- Job: the left foot of a dancing toy robot, a big laced boot that rolls sideways as the leg swings out by up to 22°.
- Datum: the hip axis with the leg upright; x outward, y toward the heel, z up. The table is at z = -52.
- Leg: the shin ends at z -37.6 in an oval from x -0.7 to 8.0 and y -2.0 to 5.9. Below it a tenon 4 by 2 mm and 4 mm long, centred at (3.6, 0.3), is to be cemented in.
- Axle: 1.5 mm steel, along y at x -4.8, z -48.4. It turns, with a wheel 7.2 mm across and 1.4 mm thick at y -7.9 and at y 8.9.
- Sole: a separate plate from z -51.3 to -50.2, with 1.8 mm pegs 3.2 mm long at (3.4, -7.0) and (3.4, 8.4). It keeps the axle in.
- The toy's middle, which the boot must not cross, is at x = -7.5.
- Load: 1.6 N sideways at the wheels when held at full wind.
- Indoors; 300,000 a year.

The boot is moulded in ABS, which cements well to leg and sole. It is open below with a wall of about 1.1 mm, since a solid boot would sink and add weight.

What it has to hold stands inside as separate bosses: a block round the tenon's socket, two bosses for the sole's pegs, which taper to 3.9 mm across at the sole, and two ribs that bear the axle and are about 1.2 mm wide there. The bearings are slots open downward, 1.7 mm wide at the axle, so axle and wheels drop in together and the sole shuts them in.

Each wheel runs in a slot with 0.3 mm at either side at the mouth, which the draft narrows to about 0.2 mm at the wheel's top.

As the leg spreads, the boot tilts onto its inner edge, and at 22° a square welt would be only 0.05 mm off the table. That edge is bevelled to clear the table by 0.4 mm at 25°, beyond the 22° of swing.

The welt stands out 0.35 mm. Laces, seams and a heel tab are raised ridges, so they cost no extra pieces.

The model, in CadQuery:

```python
"""Left boot."""

import math
import cadquery as cq

WALL = 1.1
PLAY = 0.2
DRAFT = 1.0
LEAST_DRAFT = 0.5
CEMENT = 0.05
LEAD = 0.3  # lead-in of holes
HIP = (7.5, 52.0)
LEFT, RIGHT = 1, -1
LEG_MID = -0.3
SHIN_ROWS = [(-22.4, 1.35, 5.75, 2.2, 1.7, 0, 0), (-25, 1.2, 6.6, 2.3, 1.8, 0, 1.2), (-29.4, 0.6, 7.3, 2.3, 2.4, 0, 3.0),
             (-33.5, -0.2, 7.75, 2.3, 3.8, 0, 4.1), (-37.6, -0.7, 7.95, 2.3, 5.6, 0, 4.5)]
ANKLE = SHIN_ROWS[-1][0]
TENON_X, TENON_W, TENON_T, TENON_L = 3.6, 4.0, 2.0, 4.0
BOOT_LEVELS = [(-49.6, -6.75, 10.75, -13.2, 13.9, 3.0), (-47, -6.6, 10.55, -12.95, 13.65, 3.0), (-44.5, -6.35, 10.2, -12.3, 13.3, 2.9),
               (-42, -5.6, 9.45, -11.1, 12.7, 2.6), (-40, -4.65, 8.85, -9.3, 12.0, 2.45), (-38, -3.3, 8.2, -6.6, 11.1, 2.3),
               (-36.5, -2.2, 7.3, -4.5, 10.2, 2.2), (-35.3, -0.8, 6.2, -3.3, 8.9, 2.2), (-34.7, 0.7, 4.8, -2.0, 7.0, 2.2)]
SOLE_Z, WELT_H, WELT_PROUD, WELT_EDGE = -51.3, 2.4, 0.35, 0.3
LACES, LACE_D, LACE_DROP = (-36.4, -37.4, -38.4), 1.3, 1.2
QUARTER_SEAM, SEAM_D = [(50, -40.6), (70, -42.4), (90, -42.5), (110, -41.2), (135, -39.2), (170, -38.2)], 0.6  # (angle from the toe, z)
CUFF_SEAM, CUFF_D = [(60, -38.4), (78, -39.7), (95, -39.8), (115, -38.8), (140, -37.2), (168, -36.4)], 0.8
HEEL_TAB_Z, HEEL_TAB_SPAN, HEEL_TAB_D = -35.7, 30, 2.0
INSTEP_BEVEL = 25.0  # under the welt's inner edge, which would else all but touch the table when the leg is fully spread
WHEEL_X, WHEEL_D, WHEEL_T, WHEEL_YS = -4.8, 7.2, 1.4, (-7.9, 8.9)
AXLE_Z = WHEEL_D / 2 - HIP[1]
AXLE_YS = (-5.7, 6.7)  # its bearings
SOLE_PEGS, SOLE_PEG_D = [(3.4, -7.0), (3.4, 8.4)], 1.8
SHAFT_D = 1.5


def polar(r, angle, about=(0, 0)):
    return about[0] + r * math.cos(math.radians(angle)), about[1] + r * math.sin(math.radians(angle))


def turned(*points):
    """A solid of revolution about z, through (r, z)."""
    return cq.Workplane("XZ").polyline(points).close().revolve(360, (0, 0), (0, 1))


def peg(d, root, tip, draft=0.0):
    """A post that narrows toward its tip."""
    r = d / 2 - abs(tip - root) * math.tan(math.radians(draft))
    return turned((0, root), (d / 2, root), (r, tip), (0, tip))


def hole(d, mouth, floor, lead=LEAD, draft=0.0):
    """A hole with a lead-in at its mouth."""
    r = d / 2 - abs(floor - mouth) * math.tan(math.radians(draft))
    return turned((0, mouth), (d / 2 + lead * 0.6, mouth), (d / 2, mouth + math.copysign(lead, floor - mouth)), (r, floor), (0, floor))


def prism(x0, x1, y0, y1, z0, z1, draft=0.0):
    """An oblong raised from z0 to z1; it narrows toward z1 by the draft."""
    return (cq.Workplane("XY", origin=((x0 + x1) / 2, (y0 + y1) / 2, z0))
            .rect(x1 - x0, y1 - y0).extrude(z1 - z0, taper=draft))


def blended(rows, count):
    """Rows at even steps on smooth curves through the given ones, which they never overshoot."""
    steps = [math.dist(a[:5], b[:5]) for a, b in zip(rows, rows[1:])]
    rates = [[(v - u) / h for u, v in zip(a, b)] for a, b, h in zip(rows, rows[1:], steps)]
    slopes = [rates[0], *([2 * p * q / (p + q) if p * q > 0 else 0 for p, q in zip(a, b)] for a, b in zip(rates, rates[1:])), rates[-1]]
    out = []
    for i in range(count):
        s, k = i * sum(steps) / (count - 1), 0
        while k < len(steps) - 1 and s > steps[k]:
            s, k = s - steps[k], k + 1
        t, h = s / steps[k], steps[k]
        out.append([(1 + 2 * t) * (1 - t) ** 2 * a + t * (1 - t) ** 2 * h * p + t * t * (3 - 2 * t) * b + t * t * (t - 1) * h * q
                    for a, b, p, q in zip(rows[k], rows[k + 1], slopes[k], slopes[k + 1])])
    return out


def on_oval(squareness, angle):
    """A point of a unit oval: squareness 2 is a circle, 3 is nearly a rounded square."""
    u, v = polar(1, angle - 90)
    size = (abs(u) ** squareness + abs(v) ** squareness) ** (1 / squareness)
    return u / size, v / size


def oval(squareness):
    return [on_oval(squareness, angle) for angle in range(0, 360, 12)]


def loop(points):
    """A smooth closed curve through the points, in two halves of unlike pace, which a loft then pairs half by half."""
    half = len(points) // 2
    ways = [(points[k + 1] - points[k - 1]) * (2 / 3) - (points[k + 2] - points[k - 2]) * (1 / 12) for k in (0, half)]
    return cq.Wire.assembleEdges([
        cq.Edge.makeSpline(run, tangents=[way * (1 / pace) for way in ends], parameters=[pace * k for k in range(half + 1)], scale=False)
        for run, ends, pace in ((points[:half + 1], ways, 1), (points[half:] + points[:1], ways[::-1], 2))])


def placed(point, origin, angle):
    """A point of a piece that stands at origin, turned by angle."""
    return polar(point[1], angle + 90, polar(point[0], angle, origin))


def tenon(grow=0.0):
    """The tenon's bounds in x and y."""
    return (TENON_X - TENON_W / 2 - grow, TENON_X + TENON_W / 2 + grow, -LEG_MID - TENON_T / 2 - grow, -LEG_MID + TENON_T / 2 + grow)


def boot_level(z):
    """The boot's level at any height."""
    levels = blended(BOOT_LEVELS, 60)
    low, high = next((a, b) for a, b in zip(levels, levels[1:]) if b[0] >= z)
    return [a + (b - a) * (z - low[0]) / (high[0] - low[0]) for a, b in zip(low, high)]


def level_point(level, angle, inset=0.0):
    """A point of a level's outline: angle 0 is the heel, 90 the outer side, 180 the toe."""
    z, x0, x1, y0, y1, squareness = level
    u, v = on_oval(squareness, angle)
    return cq.Vector((x0 + x1) / 2 + u * ((x1 - x0) / 2 - inset), (y0 + y1) / 2 - v * ((y1 - y0) / 2 - inset), z)


def level_points(level, inset=0.0):
    return [level_point(level, angle, inset) for angle in range(0, 360, 10)]


def boot_band(inset, z0, z1, draft=DRAFT):
    """The boot's plan, drawn in by inset at z0."""
    more = (z1 - z0) * math.tan(math.radians(draft))
    wires = [loop(level_points((z, *BOOT_LEVELS[0][1:]), i)) for z, i in ((z0, inset), (z1, inset + more))]
    return cq.Workplane(obj=cq.Solid.makeLoft(wires))


def boot_body(wall=0.0):
    """The boot's upper; with a wall, the room inside, down to the sole."""
    levels = BOOT_LEVELS
    if wall:
        levels = [(SOLE_Z - 1, *(v + d for v, d in zip(levels[0][1:], (-0.1, 0.1, -0.1, 0.1, 0)))), *levels[1:-1]]
        sunk = [wall * max(z + 46, 0) / 12 for z, *_ in levels]
        levels = [(z - s, x0 + wall, x1 - wall, y0 + wall + s / 3, y1 - wall, n) for (z, x0, x1, y0, y1, n), s in zip(levels, sunk)]
    return cq.Workplane(obj=cq.Solid.makeLoft([loop(level_points(level)) for level in blended(levels, 16)]))


def bead(path, d):
    """A ridge that fades out at both ends; path lies on the surface, as (point, outward normal)."""
    rings = []
    for k, (point, normal) in enumerate(path):
        way = (path[min(k + 1, len(path) - 1)][0] - path[max(k - 1, 0)][0]).normalized()
        sunk = d * (0.17 + 0.42 * abs(2 * k / (len(path) - 1) - 1) ** 4)
        plane = cq.Plane(origin=point - normal * sunk, xDir=(way * normal.dot(way) - normal).normalized(), normal=way)
        rings.append(cq.Workplane(plane).circle(d / 2).val())
    return cq.Workplane(obj=cq.Solid.makeLoft(rings))


def on_boot(z, angle):
    """A point of the boot's surface, and its normal."""
    point = lambda z, angle: level_point(boot_level(z), angle)
    return point(z, angle), (point(z + 0.2, angle) - point(z - 0.2, angle)).cross(point(z, angle + 3) - point(z, angle - 3)).normalized()


def wheel_slots():
    return [prism(-9, WHEEL_X + WHEEL_D / 2 + 0.4, y - WHEEL_T / 2 - 0.3, y + WHEEL_T / 2 + 0.3, SOLE_Z, AXLE_Z + WHEEL_D / 2 + 0.3, DRAFT)
            for y in WHEEL_YS]


def instep_bevel():
    """All that lies within 0.4 of the table when the leg is spread by the bevel's angle."""
    corners = [placed(p, (WHEEL_X, AXLE_Z), -INSTEP_BEVEL) for p in ((-2, 0.4 - WHEEL_D / 2), (-2, -5), (2, -5), (2, 0.4 - WHEEL_D / 2))]
    return cq.Workplane("XZ").polyline(corners).close().extrude(20, both=True)


def axle_slot():
    """The axle drops in from below."""
    top, bottom = (WHEEL_X, AXLE_Z), (WHEEL_X, SOLE_Z - 2)
    r_top = (SHAFT_D + PLAY) / 2
    r_bottom = r_top + 0.1
    turn = math.degrees(math.acos((r_top - r_bottom) / math.dist(top, bottom)))
    return (cq.Workplane("XZ", origin=(0, WHEEL_YS[0], 0))
            .moveTo(*polar(r_top, turn - 90, top))
            .threePointArc(polar(r_top, 90, top), polar(r_top, -turn - 90, top))
            .lineTo(*polar(r_bottom, -turn - 90, bottom))
            .lineTo(*polar(r_bottom, turn - 90, bottom))
            .close().extrude(WHEEL_YS[0] - WHEEL_YS[1]))


def ankle_socket():
    """The shin's seat and the tenon's socket."""
    _, x0, x1, forward, back, *_ = SHIN_ROWS[-1]
    seat = [cq.Vector((x0 + x1) / 2 + u * ((x1 - x0) / 2 + 0.1), -LEG_MID - v * ((forward if v > 0 else back) + 0.1), ANKLE)
            for u, v in oval(2.3)]
    return [cq.Workplane(obj=cq.Solid.extrudeLinear(loop(seat), [], cq.Vector(0, 0, 5))),
            prism(*tenon(CEMENT), ANKLE, ANKLE - TENON_L - 0.3)]


SOLE_TOP = SOLE_Z + WALL


def left_boot():
    boot = boot_body()
    boot = boot.union(boot_band(-WELT_PROUD, SOLE_Z, SOLE_Z + WELT_H).faces(">Z").edges().fillet(WELT_EDGE))
    for z in LACES:
        boot = boot.union(bead([on_boot(z - LACE_DROP * (a / 64) ** 2, 180 + a) for a in range(-64, 65, 8)], LACE_D))
    # The seams of quarters and cuff run from the laces down both sides and up to a tab on the heel
    for side in (LEFT, RIGHT):
        for seam, d in ((QUARTER_SEAM, SEAM_D), (CUFF_SEAM, CUFF_D)):
            boot = boot.union(bead([on_boot(z, 180 + side * a) for a, z in blended(seam, 17)], d))
    boot = boot.union(bead([on_boot(HEEL_TAB_Z, a) for a in range(-HEEL_TAB_SPAN, HEEL_TAB_SPAN + 1, 10)], HEEL_TAB_D))
    # The ankle's block, the sole's bosses and the axle's bearings stand in the room
    room = (boot_body(WALL)
            .cut(prism(-2.0, 10, -3.3, 7.2, -33, ANKLE - WALL, DRAFT))
            .cut(prism(*tenon(1.2), ANKLE, ANKLE - TENON_L - 0.3, DRAFT)))
    for x, y in SOLE_PEGS:
        room = room.cut(peg(4.2, -34, SOLE_TOP, LEAST_DRAFT).translate((x, y, 0)))
    for y in AXLE_YS:
        room = room.cut(prism(-8, WHEEL_X + 2.2, y - 0.7, y + 0.7, -38, SOLE_TOP, LEAST_DRAFT))
    boot = boot.cut(room)
    for tool in (*wheel_slots(), instep_bevel(), *ankle_socket(), axle_slot()):
        boot = boot.cut(tool)
    for x, y in SOLE_PEGS:
        boot = boot.cut(hole(SOLE_PEG_D + CEMENT, SOLE_TOP, SOLE_TOP + 8.5, draft=LEAST_DRAFT).translate((x, y, 0)))
    return boot


result = left_boot()
```
